Design the rear foot of a drone's tube cage. It stands on the ground and joins two aluminium tubes, each 25 mm across with a 0.8 mm wall and painted black.

Datum is the point where the tubes' axes cross, 16 mm above the ground. One tube goes straight up and ends 16 mm from the datum. The other rises inward at 11.9 degrees from level and ends 18 mm from it.

Worst landing: the whole 34 kg machine at 3 g on this one foot, so 1,000 N down the upright. The sloping tube may push with 250 N when the machine leans on a wire.

Water gets into the tubes. The machine works beside live lines, so both tubes must be electrically joined. It sees -20 to 45 °C. We make 24 a year, and the joint is never taken apart.

Two tubes at an odd angle, joined for good, suit bonded sockets in a printed piece. PA12 from powder needs no tool for the 11.9 degrees.

Each socket has a 25.3 mm bore and a shoulder at the tube's end. So the landing load goes into the nylon by direct pressure and doesn't shear the adhesive: 1,000 N on the tube's 61 mm² is 16 MPa. Behind the shoulders a 19 mm core saves weight and still supports the full tube wall.

Both branches reach 42 mm from the datum, which gives 26 mm of bond on the upright and 24 mm on the sloping tube. The upright's body is 31 mm across and runs down to the ground, with a 3 mm round at its edge.

A 4 mm hole straight down drains both tubes, but for a puddle 2 mm deep that the shoulder holds back in the sloping one: about 0.1 ml, with room to freeze. Conductive paint over the whole piece, sockets, cores and outside, joins the tubes electrically, with conductive adhesive; paint in the sockets alone would leave bare nylon between them. The tubes' own paint insulates, so before bonding it comes off to bare metal over the 26 mm and 24 mm that lie in the sockets.

CAD program (build123d, mm):

```python
"""V elbow."""

import math
from functools import cache
from build123d import *

Z = Vector(0, 0, 1)
ORIGIN = Vector(0, 0, 0)
BOND = 0.3
LEAD_IN = 0.5
CAGE_X = 400
V_FOOT_Z = 16
APEX_Z = 100
TUBE_D = 25
SLEEVE_D = 31
BRANCH_L = 42
SEAT = 16
V_SEAT = 18
V_ANGLE = math.degrees(math.atan2(APEX_Z - V_FOOT_Z, CAGE_X))


def at(origin=ORIGIN, z=Z, x=None):
    """A place: its origin, and the ways of its Z and X."""
    return Plane(origin, x_dir=x, z_dir=z).location


def boss(start, way, d, length, mode=Mode.ADD):
    with Locations(at(start, way)):
        Cylinder(d / 2, length, align=(Align.CENTER, Align.CENTER, Align.MIN), mode=mode)


def bore(start, way, d, length):
    boss(start, way, d, length, Mode.SUBTRACT)


def countersink(start, way, d, mouth):
    """A 90 degree cone that leads from the mouth into a hole of diameter d."""
    with Locations(at(start, way)):
        Cone(mouth / 2, d / 2, (mouth - d) / 2, align=(Align.CENTER, Align.CENTER, Align.MIN), mode=Mode.SUBTRACT)


def outline(points, radius=0, plane=Plane.XY):
    """A sketch through corners (u, v) or (u, v, radius)."""
    corners = [p[:2] for p in points]
    if sum(a[0] * b[1] - a[1] * b[0] for a, b in zip(corners, corners[1:] + corners[:1])) < 0:
        corners.reverse()
    with BuildSketch() as sketch:
        Polygon(*corners, align=None)
        for u, v, *own in points:
            if r := own[0] if own else radius:
                fillet(sketch.vertices().sort_by_distance((u, v, 0))[0], r)
    return plane * sketch.sketch


def turned(profile, mode=Mode.ADD):
    """Revolves corners (r, z) about Z."""
    revolve(outline(profile, plane=Plane.XZ), Axis.Z, mode=mode)


def sockets(ways, d=TUBE_D, seat=SEAT, length=BRANCH_L, start=ORIGIN):
    """The bores of a fitting's branches: each has a shoulder for its tube, a lead-in, and a core that lightens it."""
    for way in ways:
        bore(Vector(start) + way * seat, way, d + BOND, length)
        bore(start, way, d - 6, seat)
        countersink(Vector(start) + way * length, -way, d + BOND, d + BOND + 2 * LEAD_IN)


V_RISE = Vector(math.cos(math.radians(V_ANGLE)), 0, math.sin(math.radians(V_ANGLE)))


@cache
def make_v_elbow():
    with BuildPart() as part:
        turned([(0, -V_FOOT_Z), (SLEEVE_D / 2, -V_FOOT_Z, 3), (SLEEVE_D / 2, BRANCH_L), (0, BRANCH_L)])
        boss(ORIGIN, V_RISE, TUBE_D + 5, BRANCH_L)
        sockets([V_RISE], seat=V_SEAT)
        sockets([Z])
        bore(ORIGIN, -Z, 4, V_FOOT_Z)  # drain
    return part.part


result = make_v_elbow()
```
